- Insulation between a mains circuit board and the earthed steel floor below it.
- Datum: x from the case's middle, y from the front panel's face (mm).
- Board outline: (-182,77.5) (-66,77.5) (-66,22) (-24,22) (-24,48) (150,48) (150,63) (182,63) (182,130) (-182,130).
- The board's underside is 8 above the floor, and cut leads stand 1.5 below it.
- Round posts, 4.2 diameter, rise from the floor at (78,67) (-1.5,98.5) (-175,98) (-88.5,126) (-47,68) (66,124) (128,90) (153,126) (176,97).
- Foot screws rise through the floor in nuts of 8.7 diameter at (-160,55) and (160,55).
- Heat sinks stand on the floor, one with its edge at y 76 from x -178 to -68, the other at y 132.
- 220 V mains, warm dry air; it must not feed a flame.
- 1,000 a year.

Air alone leaves 6.5 mm between the lead ends and the steel. That insulates well until a dropped screw or a wire clipping bridges it. A film on the floor stops that.

I use V0 polycarbonate, 0.5 mm thick. It withstands far more than mains voltage, resists a sharp clipping, and takes only a small part of the gap. Being flat, it can be stuck down before the board goes in.

The film follows the board's outline, so it lies under every live lead and still clears both sinks, by 1.5 and 2 mm. The corners are rounded to 2 mm, which suits a steel-rule die and gives the film no sharp points to lift.

The nine holes are 5.2 mm, which leaves 0.5 mm all round the 4.2 mm posts. The end posts stand 351 mm apart, where a steel-rule die holds about ±0.4 mm. With 0.15 mm all round, two holes would give only 0.3 mm, and the film might not drop over all nine posts; with 0.5 mm they give 1 mm. The posts still place the film, and it clears the sinks by at least 1 mm wherever it settles.

CAD program (OpenSCAD, mm):

```openscad
// Liner.

$fn = 96;

POST_HOLE = 4.2;
MAIN_OUTLINE = [
    [-182, 77.5], [-66, 77.5], [-66, 22], [-24, 22], [-24, 48],
    [150, 48], [150, 63], [182, 63], [182, 130], [-182, 130]
];  // clear of the foot screws
MAIN_EARTH = [78, 67];
LINK_POST = [-1.5, 98.5];
MAIN_HOLES = [
    MAIN_EARTH, LINK_POST, [-175, 98], [-88.5, 126], [-47, 68],
    [66, 124], [128, 90], [153, 126], [176, 97]
];
LINER_T = 0.5;
CORNER_R = 2;

// Rounds inner and outer corners alike.
module rounded(r) {
    offset(r = r) offset(r = -2 * r) offset(delta = r) children();
}

module liner() {
    linear_extrude(LINER_T)
        difference() {
            rounded(CORNER_R) polygon(MAIN_OUTLINE);
            for (p = MAIN_HOLES)
                translate(p)
                    circle(d = POST_HOLE + 2 * 0.5);  // room for a steel-rule die's error between the end posts
        }
}

liner();
```
